Body of a 454 g combat robot, 400 a year: it carries every other piece, takes blows from all sides and may weigh 150 g; x runs from the centreline, y rearward, z up from the underside. Gearmotors 37.5 mm long face outward at x ±52.5, y 3, z 15.5, each with a 5 mm bush and 2-56 screws 5.5 mm either side, and drive 57 mm tyres beyond x ±55.5; 6-32 lid screws enter at z 30.5 (x ±46.7, y −5.2; x ±73, y −33 and −63.3), a 6 mm jack at x 24, y 19.5, and 4-40 screws at x ±15.9, y −83.5 and −69 hold 6.35 mm uprights for 56 mm teeth turning about y −78.5, z 38.8. The front slopes at 41° from y −106.5, with 6-32 screws at x ±73, 17.7 and 32.7 mm up its flat, and 4-40 at x ±15.9, 2.6 and 13.2 mm up.

One folded sheet can reach all these mounting faces without a mould, which 400 a year would hardly repay. I use 1.5 mm 6061-T4: T6 cracks at the 1.5 mm inside radius, and 2 mm sheet would take the estimated 138 g to 184 g.

The plan is a T. A 108 mm tail holds the motors between its walls, and 163 mm wings stand in front of the tyres. Inward flanges and two tabs carry the lid screws. The front folds back over the floor as the wedge; the side walls end in free points beneath it, so the bending punch clears it.

The wedge is cut open for the weapon. The upper slot is 38.8 mm wide, leaving 0.35 mm beside each upright, and the narrower throat passes about 2 mm from the teeth. Lid and armour holes are 4.76 mm for press nuts, because 1.5 mm of aluminium holds too little thread. Six 16 mm floor holes remove 4.9 g.

Four holes lie too near a bend to stay round if they are cut in the flat: the lower 4-40 pair in the wedge starts 1.0 mm from the nose bend and the tabs' nut holes 1.9 mm from theirs, where two sheet thicknesses, 3 mm, are needed. I therefore leave these four out of the flat and have them drilled after folding, the 4-40 pair to 3.2 mm and the nut holes reamed to 4.76 mm. Behind the wedge the drill has about 5 mm before its lower corner meets the floor, so it is set to a stop. The program builds the folded part, with all four holes in it; a flat taken from it must omit them.

CAD program (CadQuery, mm):

```python
"""Chassis."""

import math
import cadquery as cq

CLEAR_2 = 2.4
CLEAR_4 = 3.2
CLOSE_4 = 3  # a close clearance hole, which places what the screw holds
NUT_HOLE = 4.76
SHEET = 1.5
BEND_R = 1.5
CORNER = BEND_R + SHEET
HEIGHT = 30.5
AXLE_Y, AXLE_Z = 3, 15.5
NOSE_Y, WING_Y, REAR_Y = -106.5, -27.5, 29
WING_X, TAIL_X = 81.5, 54
WEDGE_ANGLE = 41
FLANGE_X, FLANGE_END = 67, -74  # inner edge and front end of the wings' top flanges
TAB_X, TAB_W = 38, 21  # the tabs over the gearmotors
EDGE_R = 2
RELIEF, CORNER_RELIEF, SEAM = 2, 1, 0.4
CHEEK_Z, CHEEK_Y = 4.5, -97  # the side wall's free point under the wedge
SLOT_X, SLOT_S = 19.4, 17  # the wedge's opening for the uprights
THROAT_X, THROAT_S = 12.3, 13.2  # and for the teeth
ARMOUR_X = 73
LID_SCREWS = [(side * x, y) for side in (1, -1) for x, y in ((46.7, -5.2), (ARMOUR_X, -33), (ARMOUR_X, -63.3))]  # the tabs' two are drilled and reamed after folding
PANEL_SCREW_S = (17.7, 32.7)
FORK_SCREW_S = (2.6, THROAT_S)  # the lower pair is drilled after folding
REAR_HOLES, REAR_HOLE_D = [(side * 37, z) for side in (1, -1) for z in (11.5, 23.5)], 3.2
FLOOR_HOLE_D, FLOOR_HOLE_X, FLOOR_HOLE_Y, FLOOR_HOLE_PITCH = 16, 30, -92, 19  # in the floor under the wedge, to keep the robot within its class's weight
FLOOR_HOLES = [(side * (FLOOR_HOLE_X + k * FLOOR_HOLE_PITCH), FLOOR_HOLE_Y) for side in (1, -1) for k in range(3)]
JACK_AT = (24, 19.5)
JACK_HOLE = 6.2
DRUM_Y = -78.5
UPRIGHT_T = 6.35
UPRIGHT_X = 12.7
UPRIGHT_MID = UPRIGHT_X + UPRIGHT_T / 2
FOOT_SCREWS = (-5, 9.5)
GEARBOX_SCREW = 5.5
BUSH_HOLE = 5.1


def sin(angle):
    return math.sin(math.radians(angle))


def cos(angle):
    return math.cos(math.radians(angle))


def tan(angle):
    return math.tan(math.radians(angle))


WEDGE = cq.Plane(origin=(0, NOSE_Y + CORNER * (1 - sin(WEDGE_ANGLE)), CORNER * (1 + cos(WEDGE_ANGLE))), xDir=(1, 0, 0), normal=(0, -sin(WEDGE_ANGLE), cos(WEDGE_ANGLE)))
WEDGE_L = (HEIGHT - WEDGE.origin.z) / sin(WEDGE_ANGLE)
FORK_SCREWS = [(side * UPRIGHT_MID, s) for side in (1, -1) for s in FORK_SCREW_S]
PANEL_SCREWS = [(side * ARMOUR_X, s) for side in (1, -1) for s in PANEL_SCREW_S]
UPRIGHT_SCREWS = [(side * UPRIGHT_MID, DRUM_Y + y) for side in (1, -1) for y in FOOT_SCREWS]


def mirrored(half):
    """A whole outline from its +x half."""
    return [*half, *((-x, y) for x, y in reversed(half))]


def formed(section, *corners):
    """The section of chassis sheet whose outer face runs anticlockwise through these corners."""
    points = [cq.Vector(x, y) for x, y in corners]
    runs = [(b - a).normalized() for a, b in zip(points, points[1:])]
    inward = [cq.Vector(-run.y, run.x) for run in runs]
    bends = []  # centre of each bend, and the inward normals before, midway and after
    for point, before, after in zip(points[1:], inward, inward[1:]):
        centre = point + (before + after) * (CORNER / (1 + before.dot(after)))
        bends.append((centre, before, (before + after).normalized(), after))

    section = section.moveTo(points[0].x, points[0].y)
    for centre, before, middle, after in bends:
        start = centre - before * CORNER
        section = section.lineTo(start.x, start.y).threePointArc(centre - middle * CORNER, centre - after * CORNER)
    end = points[-1] + inward[-1] * SHEET
    section = section.lineTo(points[-1].x, points[-1].y).lineTo(end.x, end.y)
    for centre, before, middle, after in reversed(bends):
        start = centre - after * BEND_R
        section = section.lineTo(start.x, start.y).threePointArc(centre - middle * BEND_R, centre - before * BEND_R)
    end = points[0] + inward[0] * SHEET
    return section.lineTo(end.x, end.y).close()


def floor_outline():
    """The +x half of the flat floor, between the bends."""
    wing, tail, rear = WING_X - CORNER, TAIL_X - CORNER, REAR_Y - CORNER
    return [(WING_X, NOSE_Y + CORNER), (WING_X, FLANGE_END - RELIEF), (wing - CORNER_RELIEF, FLANGE_END - RELIEF), (wing - CORNER_RELIEF, FLANGE_END), (wing, FLANGE_END),
            (wing, WING_Y), (tail - CORNER_RELIEF, WING_Y), (tail - CORNER_RELIEF, WING_Y + RELIEF), (tail, WING_Y + RELIEF),
            (tail, rear - CORNER_RELIEF), (tail - CORNER_RELIEF, rear - CORNER_RELIEF), (tail - CORNER_RELIEF, rear)]


def cheek_outline():
    """The side wall's point under the wedge, as y and z."""
    under = WEDGE.toWorldCoords((0, 0, -SHEET - SEAM))
    top = HEIGHT - CORNER
    return [(FLANGE_END, CHEEK_Z), (CHEEK_Y, CHEEK_Z), (CHEEK_Y, under.z + (CHEEK_Y - under.y) * tan(WEDGE_ANGLE)), (under.y + (top - under.z) / tan(WEDGE_ANGLE), top), (FLANGE_END, top)]


def opening_outline():
    """The +x half of the wedge's opening for the weapon."""
    return [(THROAT_X, THROAT_S), (THROAT_X, SLOT_S), (SLOT_X, SLOT_S), (SLOT_X, WEDGE_L)]


crest = WEDGE.toWorldCoords((0, WEDGE_L))
apex = WEDGE.origin.y - WEDGE.origin.z / tan(WEDGE_ANGLE)
rear_span = TAIL_X - CORNER - CORNER_RELIEF

# wing wall with its top flange; the front of the wall stands free, so that the punch clears the wedge
wing_wall = (
    formed(cq.Workplane("XZ", origin=(0, WING_Y, 0)), (WING_X - 2 * CORNER, 0), (WING_X, 0), (WING_X, HEIGHT), (FLANGE_X, HEIGHT))
    .extrude(WING_Y - FLANGE_END)
    .edges("|Z and <X")
    .fillet(EDGE_R)
)
cheek = cq.Workplane("YZ", origin=(WING_X, 0, 0)).polyline(cheek_outline()).close().extrude(-SHEET)

# tail wall with its tab
tab = (
    formed(cq.Workplane("XZ", origin=(0, TAB_W / 2, 0)), (TAIL_X, CORNER), (TAIL_X, HEIGHT), (TAB_X, HEIGHT))
    .extrude(TAB_W)
    .edges("|Z and <X")
    .fillet(EDGE_R)
)
tail_bend = (
    formed(cq.Workplane("XZ", origin=(0, WING_Y + RELIEF, 0)), (TAIL_X - 2 * CORNER, 0), (TAIL_X, 0), (TAIL_X, 2 * CORNER))
    .extrude(WING_Y + RELIEF - (REAR_Y - CORNER - CORNER_RELIEF))
)
tail_wall = (
    cq.Workplane("YZ", origin=(TAIL_X, 0, 0))
    .moveTo(WING_Y + RELIEF, CORNER)
    .rect(REAR_Y - SHEET - SEAM - WING_Y - RELIEF, HEIGHT - CORNER, centered=False)
    .extrude(-SHEET)
    .moveTo(0, HEIGHT)
    .rect(TAB_W + 2 * RELIEF, 2 * (CORNER + CORNER_RELIEF))
    .cutBlind(-SHEET)
)
gearmotor_holes = (
    cq.Workplane("YZ", origin=(TAIL_X, 0, 0))
    .pushPoints([(AXLE_Y, AXLE_Z)])
    .circle(BUSH_HOLE / 2)
    .pushPoints([(AXLE_Y - GEARBOX_SCREW, AXLE_Z), (AXLE_Y + GEARBOX_SCREW, AXLE_Z)])
    .circle(CLEAR_2 / 2)
    .extrude(-SHEET)
)
side = wing_wall.union(cheek).union(tail_wall).union(tail_bend).union(tab).cut(gearmotor_holes)

floor = cq.Workplane("XY").polyline(mirrored(floor_outline())).close().extrude(SHEET)
# the wedge, folded back over the floor
wedge = formed(cq.Workplane("YZ"), (crest.y, crest.z), (apex, 0), (NOSE_Y + 2 * CORNER, 0)).extrude(WING_X, both=True)
# rear wall
rear_bend = formed(cq.Workplane("YZ"), (REAR_Y - 2 * CORNER, 0), (REAR_Y, 0), (REAR_Y, 2 * CORNER)).extrude(rear_span, both=True)
rear_wall = (
    cq.Workplane("XZ", origin=(0, REAR_Y, 0))
    .moveTo(0, (CORNER + HEIGHT) / 2)
    .rect(2 * TAIL_X, HEIGHT - CORNER)
    .pushPoints(REAR_HOLES)
    .circle(REAR_HOLE_D / 2)
    .extrude(SHEET)
)

wedge_openings = (
    cq.Workplane(WEDGE)
    .polyline(mirrored(opening_outline()))
    .close()
    .pushPoints(PANEL_SCREWS)
    .circle(NUT_HOLE / 2)
    .pushPoints(FORK_SCREWS)
    .circle(CLEAR_4 / 2)
    .extrude(-SHEET)
)
lid_holes = cq.Workplane("XY", origin=(0, 0, HEIGHT)).pushPoints(LID_SCREWS).circle(NUT_HOLE / 2).extrude(-SHEET)
floor_openings = (
    cq.Workplane("XY")
    .pushPoints(UPRIGHT_SCREWS)
    .circle(CLOSE_4 / 2)
    .pushPoints([JACK_AT])
    .circle(JACK_HOLE / 2)
    .pushPoints(FLOOR_HOLES)
    .circle(FLOOR_HOLE_D / 2)
    .extrude(SHEET)
)

chassis = (
    floor.union(wedge)
    .union(rear_bend)
    .union(rear_wall)
    .union(side)
    .union(side.mirror("YZ"))
    .cut(wedge_openings)
    .cut(lid_holes)
    .cut(floor_openings)
)

result = chassis
```
